Half of a small drone's tilting camera housing is wanted: the half that faces forward and locates the lens. From the tilt axis, with x to the left from the centre plane, y aft and z up, a servo fills x -1 to 11.7, y -3.3 to 10.3 and z ±3.15. The camera module is 6.5 mm square and 2.8 mm deep, with a 5.6 mm barrel 3 mm long and a 120° view. The housing turns between fork faces at x ±13.7 on trunnions 5.6 mm in diameter that end at ±14.8; wires leave through the right one, and the servo's 3 mm output runs along the axis through the left one to the fork, which holds it. The rear half meets this one at y 3.3, and at y 0 along the trunnions; its two 1.4 mm screws come from behind at x -7.6, z 3.9 and x 7, z -7.2. The ground is 13 mm below the axis, and the head turns 90° downward. The complete head weighs about 7 g and sees 10 g in landings. We need 50,000 a year.

Space decides the layout. The servo takes the middle and left, so the lens goes beside it, at x -4.3, z -3.6. The shell is ABS, moulded, with 1.2 mm side walls, and everything inside draws out aft.

A 6.7 mm square pocket locates the camera. The barrel passes a 5.8 mm hole and ends 0.3 mm ahead of the sunk face round it, so the hole's edge does not cut into the 120° view.

The underside is 11.2 mm below the axis. A square front edge would swing to about 13.4 mm and strike the ground, so the front edge is bevelled, which keeps it within 12 mm.

Each trunnion is split along its axis, and this piece has the front halves, with a 3.6 mm bore; the right one passes the wires, the left one the servo's output. Splitting them lets the wires be laid in before the head is closed. One rib stops the servo, and two bosses take the screws in 1.1 mm pilots.

CAD program (build123d, mm):

```python
"""Camera front."""

import math
from collections import namedtuple
from functools import cache
from build123d import *

WALL = 1.2
RIB = 1.15
DRAFT = 0.7
SMALL_PILOT = 1.1
SMALL_BOSS = 3.2
SMALL_DEEP = 4.6  # pilot for a 1.4 x 5 screw
HEAD_HALF, HEAD_LOW, HEAD_TOP, HEAD_FRONT, HEAD_BACK, HEAD_SEAM = 13.2, -11.2, 7, -7.3, 15.7, 3.3  # from the axis
TRUNNION, TRUNNION_BORE, TRUNNION_END, HEAD_TONGUE = 5.6, 3.6, 14.8, 6.4
LENS_AT, LENS_BARREL, CAMERA_BODY, CAMERA_Y = (-4.3, -3.6), 5.6, 6.5, (-4.2, -1.4)
HEAD_SCREWS = [(-7.6, 3.9), (7, -7.2)]
SERVO_X = (-1, 11.7)
SERVO_Y = (-3.3, 10.3)
SERVO_THICK = 6.3
Disc = namedtuple("Disc", "u v d")
CUT, KEEP = Mode.SUBTRACT, Mode.INTERSECT


def spot(axis, at, u, v):
    """A sketch's point (u, v) on the plane square to an axis."""
    return Vector(*{"x": (at, u, v), "y": (u, at, v), "z": (u, v, at)}[axis])


def rect(u0, u1, v0, v1, r=0):
    return [(u0, v0, r), (u1, v0, r), (u1, v1, r), (u0, v1, r)]


def centred(u, v, wide, long, r=0):
    return rect(u - wide / 2, u + wide / 2, v - long / 2, v + long / 2, r)


def slot(u, v0, v1, wide):
    return rect(u - wide / 2, u + wide / 2, v0, v1, wide / 2)


def flipped(shape):
    return Disc(-shape.u, shape.v, shape.d) if isinstance(shape, Disc) else [(-c[0], *c[1:]) for c in reversed(shape)]


def both(*shapes):
    """Each shape and its mirror image."""
    return [*shapes, *map(flipped, shapes)]


def symmetric(half):
    return [*half, *flipped([c for c in half if c[0]])]


def sketch(shape, axis, at, inset=0.0):
    """The face of a disc, or of corners (u, v, radius), drawn in by inset all round."""
    if isinstance(shape, Disc):
        return Face(Wire.make_circle(shape.d / 2 - inset, Plane(spot(axis, at, shape.u, shape.v), z_dir=spot(axis, 1, 0, 0))))
    if sum(a[0] * b[1] - b[0] * a[1] for a, b in zip(shape, [*shape[1:], shape[0]])) < 0:
        shape = shape[::-1]
    flat, bends = [Vector(*c[:2]) for c in shape], []
    for k, corner in enumerate(shape):
        a, b = (flat[k] - flat[k - 1]).normalized(), (flat[(k + 1) % len(flat)] - flat[k]).normalized()
        turn = math.atan2(a.cross(b).Z, a.dot(b))
        inward = Vector(-a.Y - b.Y, a.X + b.X).normalized()
        tip = flat[k] + inward * (inset / math.cos(turn / 2))
        r = max(corner[2] - math.copysign(1, turn) * inset, 0.25) if corner[2:] and corner[2] else 0
        run, bulge = r * math.tan(abs(turn) / 2), math.copysign(r / math.cos(turn / 2) - r, turn)
        bends.append([spot(axis, at, p.X, p.Y) for p in (tip - a * run, tip + inward * bulge, tip + b * run)])
    edges = []
    for here, after in zip(bends, [*bends[1:], bends[0]]):
        if (here[0] - here[2]).length > 1e-6:
            edges.append(Edge.make_three_point_arc(*here))
        if (here[2] - after[0]).length > 1e-6:
            edges.append(Edge.make_line(here[2], after[0]))
    return Face(Wire(edges))


def pad(shapes, start, end, draft=0.0, axis="z", inset=0.0, mode=Mode.ADD):
    """Extrudes the shapes along an axis; they narrow from start to end by the draft."""
    way = spot(axis, end - start, 0, 0).normalized()
    faces = [sketch(s, axis, start, inset) for s in shapes]
    return extrude([f if f.normal_at().dot(way) > 0 else -f for f in faces], abs(end - start), taper=draft, mode=mode)


def pocket(shapes, start, end, draft=0.0, axis="z", inset=0.0):
    return pad(shapes, start, end, draft, axis, inset, CUT)


def tiers(shape, levels, axis="z", mode=Mode.ADD):
    """A ruled loft of one shape through levels (place, inset)."""
    return loft([sketch(shape, axis, at, inset) for at, inset in levels], ruled=True, mode=mode)


def pilots(places, d, mouth, depth, axis="z"):
    """Holes with a lead-in; depth is counted along the axis from the mouth."""
    way = math.copysign(1, depth)
    pocket([Disc(*p, d) for p in places], mouth, mouth + depth, axis=axis)
    pocket([Disc(*p, d + 0.5) for p in places], mouth, mouth + way * 0.3, 42, axis)


def head_section():
    return symmetric([(HEAD_HALF, HEAD_LOW, 4.8), (HEAD_HALF, HEAD_TOP, 4.4)])


@cache
def head_skin(inset, way):
    """The head's front (way -1) or back (1) half, which reaches the axis."""
    front, back = HEAD_FRONT + 1.4 * inset, HEAD_BACK - inset
    levels = [(HEAD_SEAM + inset, 0.03), (front + 4.2, 0.15), (front + 0.5, 1.35), (front, 1.8)] if way < 0 else [(-inset, 0), (back - 1.2, 0.15), (back, 1)]
    with BuildPart() as skin:
        tiers(head_section(), [(y, inset + drawn_in) for y, drawn_in in levels], "y")
    return skin.part


@cache
def ahead_of_seam():
    """The front half's side of the seam, which steps forward to the axis at each trunnion."""
    with BuildPart() as room:
        pad([rect(-40, 40, -40, 40)], HEAD_SEAM, -40, axis="y")
        pocket(both(centred(HEAD_HALF + 3, 0, 9.4, HEAD_TONGUE + 0.3)), HEAD_SEAM, 0, 3, "y")
    return room.part


def trunnion_halves(way):
    """Half of each hollow trunnion, on one side of the axis."""
    with BuildPart() as halves:
        for side in (1, -1):
            pad([Disc(0, 0, TRUNNION)], side * (HEAD_HALF - 0.6), side * TRUNNION_END, axis="x")
        pad([rect(-20, 20, -5, 5)], 0, way * 5, axis="y", mode=KEEP)
    return halves.part


def servo_section(play):
    return rect(SERVO_X[0] - play, SERVO_X[1] + play, -SERVO_THICK / 2 - play, SERVO_THICK / 2 + play)


outside, room, within, trunnions, ahead = head_skin(0, -1), head_skin(WALL, -1), head_skin(WALL / 2, -1), trunnion_halves(-1), ahead_of_seam()
with BuildPart() as inner:
    pad([slot(x, z - 1.75 - 3 * (z < 0), z + 1.75 + 3 * (z > 0), SMALL_BOSS + 0.3) for x, z in HEAD_SCREWS], HEAD_FRONT, HEAD_SEAM, DRAFT, "y")
    pad([centred(*LENS_AT, CAMERA_BODY + 2.4, CAMERA_BODY + 2.4, 1)], HEAD_FRONT, CAMERA_Y[0] + 1.6, DRAFT, "y")
    pad([centred(7, 0, RIB + 0.2, SERVO_THICK)], HEAD_FRONT, SERVO_Y[0], DRAFT, "y")
    pad([rect(-20, 20, -20, 20)], HEAD_SEAM, HEAD_FRONT + 0.8, axis="y", mode=KEEP)
    add(within, mode=KEEP)
with BuildPart() as front:
    add(outside)
    add(room, mode=CUT)
    add(ahead, mode=KEEP)
    add(inner.part)
    add(trunnions)
    pocket([Disc(0, 0, TRUNNION_BORE)], -16, 16, axis="x")
    pocket([servo_section(0.15)], 0, SERVO_Y[0], axis="y")
    pocket([head_section()], HEAD_FRONT, HEAD_FRONT + 0.4, 30, "y", inset=2.4)
    pocket([centred(*LENS_AT, CAMERA_BODY + 0.2, CAMERA_BODY + 0.2)], CAMERA_Y[0] + 2, CAMERA_Y[0], axis="y")
    pocket([Disc(*LENS_AT, LENS_BARREL + 0.2)], CAMERA_Y[0], HEAD_FRONT, axis="y")
    pilots(HEAD_SCREWS, SMALL_PILOT, HEAD_SEAM, -SMALL_DEEP, "y")

result = front.part
```
